This housing holds the spring launcher of a desktop dart turret. Datum: the carrying sleeve's axis is x, at y = z = 0; y points to the rear; x is measured from the bore.
- Sleeve: 10.4 diameter, crossing underneath.
- Bore axis at z = 16. Along it run a 13 mm dart and, from y = -18.8 to 9.4, a slider and spring of up to 18.7 diameter.
- From the rear go in: a spring seat, 18.6 x 27.9, from y = 9.4; a catch 3 thick at y = 19, which rises 3.5 and has a 2.6 wide tab through the floor; the catch's spring, 5 in diameter, which presses up against the roof at y = 20.5; a cap that closes the end at y = 28.9.
- From the muzzle go in the main spring, then the slider with its handle on, both before the gate.
- From above goes in a gate, 18.6 wide, from y = -25 to -18.8. It takes about 210 N forward at a shot without a dart.
- Cocking handle: 3.6 thick, out of the +x side (right, seen from the front) at bore height; its heel must stop at y = 1.8.
- Small screws hold seat, cap and gate from below. 100 a year.

Dart, slider and spring move along the bore, so the body is a tube in a box, filament printed in solid PLA with the muzzle up. That keeps the bore round. The forked rest under the handle then starts in the air, with flat undersides 5.2 and 4 wide, so it is printed on supports. The chamber is 19.2, which clears the 18.7 ring, and 22 of outside width leaves 1.4 at each side, or 0.9 behind the sunk decoration.

The gate's 210 N is the hard load, and it pulls across the layers. Prongs in front of the gate carry it. They are notched at mid height, where their edges are thin, so there the face is set back by 0.6 and the gate bears on the thick parts above and below.

Behind the chamber a rectangular room, 19 x 28.3, takes seat, catch and cap from the rear. A slot in its floor lets the catch's tab out. The handle's slot is 4.2 high and ends at y = 1.8 as its stop.

A trough under the body is glued to the sleeve. Grooves and triangles on the sides, 0.5 deep, are decoration.

The model, in CadQuery:

```python
"""Launcher body."""

import cadquery as cq
from math import atan2, cos, degrees, hypot, radians, sin, sqrt

SLIDE = 0.2  # play a side where prints slide or nest
LEAD = 0.4  # how far the blend's thin end stands out from the sleeve
CLEAR_2 = 2.2
GLUE = 0.05  # bond line
SLEEVE_D, SLEEVE_BLEND = 10.4, 1.5
GUN_W = 22
GUN_Z0 = 1
GUN_Z1 = 33.1
GUN_CORNER = 3.5
BORE_Z = 16
MUZZLE_Y, CHEEK_Y, REAR_Y, CAP_T = -33, -25, 30.5, 1.6
MUZZLE_NOTCH = [(MUZZLE_Y, 28.4), (CHEEK_Y, 22.3), (CHEEK_Y, 10), (MUZZLE_Y, 4)]
FUNNEL = [(12, MUZZLE_Y), (11.5, -29.5), (10.2, CHEEK_Y - 1), (10.2, CHEEK_Y)]  # radius, y
SCOOP_W = 15.4
SCOOP_DEPTH = 3.3
GROOVE_Y, GROOVE_PITCH, GROOVE_RUN, GROOVE_Z0, GROOVE_Z1, GROOVES = -18.3, 8.6, 18.5, 7, 28, 8
GROOVE_W, GROOVE_DEPTH = 1.9, 0.5
SIDE_TRIANGLES = [[(16.6, 22), (27.6, 30.2), (16.6, 30.2)], [(17.9, 19.4), (28, 19.4), (28, 28.4)]]
REST_Y1, REST_W, REST_TOP, FORK_Y = -8.5, 5.2, 13.5, (-17.8, -13.1)
CHAMBER_D, ROOM_W, ROOM_Z0, ROOM_Z1, ROOM_CORNER, ROOM_TAPER = 19.2, 19, 3, 31.3, 2, 7.5
SEAT_Y = 9.4
CATCH_Y = 19
CATCH_T = 3
NOSE_Y = -3.8
STROKE, OVERTRAVEL = 15, 1
BUFFER_Y = NOSE_Y - STROKE
PRONG_RELIEF_H, PRONG_RELIEF = 18, 0.6  # behind the prongs' thin edges
RING_Y = 0.8
SLOT_H, SLOT_END_Y = 4.2, RING_Y + OVERTRAVEL  # the handle's heel meets the slot's end when it is cocked
WELL_D = 5.6
WELL_DEPTH = 0.5
CATCH_MID_Y = CATCH_Y + CATCH_T / 2
TRIGGER_SLOT_W = 5.8
CAP_SCREWS, SEAT_SCREW, GATE_SCREW = [(-5.5, 25.7), (5.5, 25.7)], (5.5, 14), (7.3, -22.9)
DOWN = (0, 0, -1)


def span(x0, x1, y0, y1, z0, z1):
    """A block between two corners."""
    return cq.Workplane("XY", origin=(x0, y0, z0)).box(x1 - x0, y1 - y0, z1 - z0, centered=False)


def across_y(y):
    """The workplane at y, with x and z as its axes; its normal points forward, to -y."""
    return cq.Workplane("XZ", origin=(0, y, 0))


def polar(r, angle):
    return r * cos(radians(angle)), r * sin(radians(angle))


def rounded_rect(width, height, corner, z):
    """A rounded rectangle centred at height z."""
    return cq.Sketch().push([(0, z)]).rect(width, height).reset().vertices().fillet(corner).reset()


def side_grooves():
    """Slanted grooves for the outer face at -x, drawn in y and z."""
    slant = degrees(atan2(GROOVE_Z1 - GROOVE_Z0, GROOVE_RUN))
    length = hypot(GROOVE_RUN, GROOVE_Z1 - GROOVE_Z0) - 1 + GROOVE_W
    plane = cq.Workplane("YZ", origin=(-GUN_W / 2, 0, 0))
    grooves = (
        plane
        .pushPoints([(GROOVE_Y + k * GROOVE_PITCH - GROOVE_RUN / 2, (GROOVE_Z0 + GROOVE_Z1) / 2) for k in range(GROOVES)])
        .slot2D(length, GROOVE_W, slant)
        .extrude(GROOVE_DEPTH)
    )
    return grooves.intersect(plane.center(2, BORE_Z).rect(48, 30).extrude(GROOVE_DEPTH))


outline = rounded_rect(GUN_W, GUN_Z1 - GUN_Z0, GUN_CORNER, (GUN_Z0 + GUN_Z1) / 2)
room = rounded_rect(ROOM_W, ROOM_Z1 - ROOM_Z0, ROOM_CORNER, (ROOM_Z0 + ROOM_Z1) / 2)
end = REAR_Y - CAP_T

# Blend round the sleeve
blend = cq.Workplane(obj=cq.Solid.makeCone(
    SLEEVE_D / 2 + LEAD,
    SLEEVE_D / 2 + LEAD + 2 * SLEEVE_BLEND,
    2 * SLEEVE_BLEND,
    cq.Vector(-GUN_W / 2 - SLEEVE_BLEND, 0, 0),
    cq.Vector(1, 0, 0),
))
blend = blend.cut(span(-GUN_W, 0, -GUN_W, GUN_W, -GUN_W, GUN_Z0 + 1))
body = across_y(end).placeSketch(outline).extrude(end - MUZZLE_Y).union(blend)

# Pronged muzzle
body = body.cut(cq.Workplane("YZ").polyline(MUZZLE_NOTCH).close().extrude(GUN_W, both=True))
scoop_r = (SCOOP_W ** 2 / 4 + SCOOP_DEPTH ** 2) / (2 * SCOOP_DEPTH)
body = body.cut(
    cq.Workplane("XY", origin=(0, MUZZLE_Y + SCOOP_DEPTH - scoop_r, 0)).circle(scoop_r).extrude(GUN_Z1 + 1)
)

# Forked rest under the cocking handle
body = body.union(span(GUN_W / 2 - GUN_CORNER, GUN_W / 2 + REST_W, CHEEK_Y, REST_Y1, GUN_Z0, REST_TOP))
body = body.cut(span(GUN_W / 2 + 1.2, GUN_W, *FORK_Y, 0, REST_TOP))

# Funnel, spring chamber, slot for the gate and room for seat, catch and cap
body = body.cut(
    cq.Workplane("XY", origin=(0, 0, BORE_Z))
    .polyline([(0, MUZZLE_Y), *FUNNEL, (CHAMBER_D / 2, CHEEK_Y), (CHAMBER_D / 2, SEAT_Y), (0, SEAT_Y)])
    .close()
    .revolve(360, (0, 0, 0), (0, 1, 0))
)
body = body.cut(span(-ROOM_W / 2, ROOM_W / 2, CHEEK_Y, BUFFER_Y + SLIDE, ROOM_Z0, GUN_Z1))
# The prongs' thin edges stand clear of the gate, so that it bears where they are thick
body = body.cut(
    span(-ROOM_W / 2, ROOM_W / 2, CHEEK_Y - PRONG_RELIEF, CHEEK_Y, BORE_Z - PRONG_RELIEF_H / 2, BORE_Z + PRONG_RELIEF_H / 2)
)
body = body.cut(across_y(end).placeSketch(room).extrude(end - SEAT_Y))
body = body.edges(
    cq.selectors.BoxSelector(
        (-ROOM_W / 2 - 0.5, end - 0.5, ROOM_Z0 - 0.5),
        (ROOM_W / 2 + 0.5, end + 0.5, ROOM_Z1 + 0.5),
        boundingbox=True,
    )
).chamfer(0.3)
throat = rounded_rect(ROOM_W, ROOM_W - 1, 8.6, BORE_Z)
body = body.cut(
    across_y(SEAT_Y)
    .placeSketch(room, throat.moved(cq.Location(cq.Vector(0, 0, ROOM_TAPER))))
    .loft(ruled=True)
)
body = body.cut(
    cq.Workplane("XY", origin=(0, CATCH_MID_Y, ROOM_Z1)).circle(WELL_D / 2).extrude(WELL_DEPTH)
)

# Slots for handle and trigger, saddle for the sleeve
body = body.cut(span(0, GUN_W, MUZZLE_Y, SLOT_END_Y, BORE_Z - SLOT_H / 2, BORE_Z + SLOT_H / 2))
body = body.cut(span(-TRIGGER_SLOT_W / 2, TRIGGER_SLOT_W / 2, CATCH_Y - 0.4, end, 0, ROOM_Z0))
saddle = SLEEVE_D / 2 + GLUE
body = body.cut(
    cq.Workplane("YZ")
    .moveTo(-saddle * sqrt(2), 0)
    .lineTo(*polar(saddle, 135))  # sloped in front
    .threePointArc(polar(saddle, -22.5), (-saddle, 0))
    .close()
    .extrude(GUN_W, both=True)
)
# Seen from below, y runs the other way
body = (
    body.copyWorkplane(cq.Workplane(cq.Plane((0, 0, GUN_Z0), (1, 0, 0), DOWN)))
    .pushPoints([(x, -y) for x, y in (*CAP_SCREWS, SEAT_SCREW, GATE_SCREW)])
    .cskHole(CLEAR_2, 2 * 2.05, 90, depth=ROOM_Z0 - GUN_Z0 + 0.5)
)

# Grooves on one side, two sunk triangles on the other
body = body.cut(side_grooves())
for corners in SIDE_TRIANGLES:
    body = body.cut(
        cq.Workplane("YZ", origin=(GUN_W / 2, 0, 0)).polyline(corners).close().extrude(-GROOVE_DEPTH)
    )

result = body
```
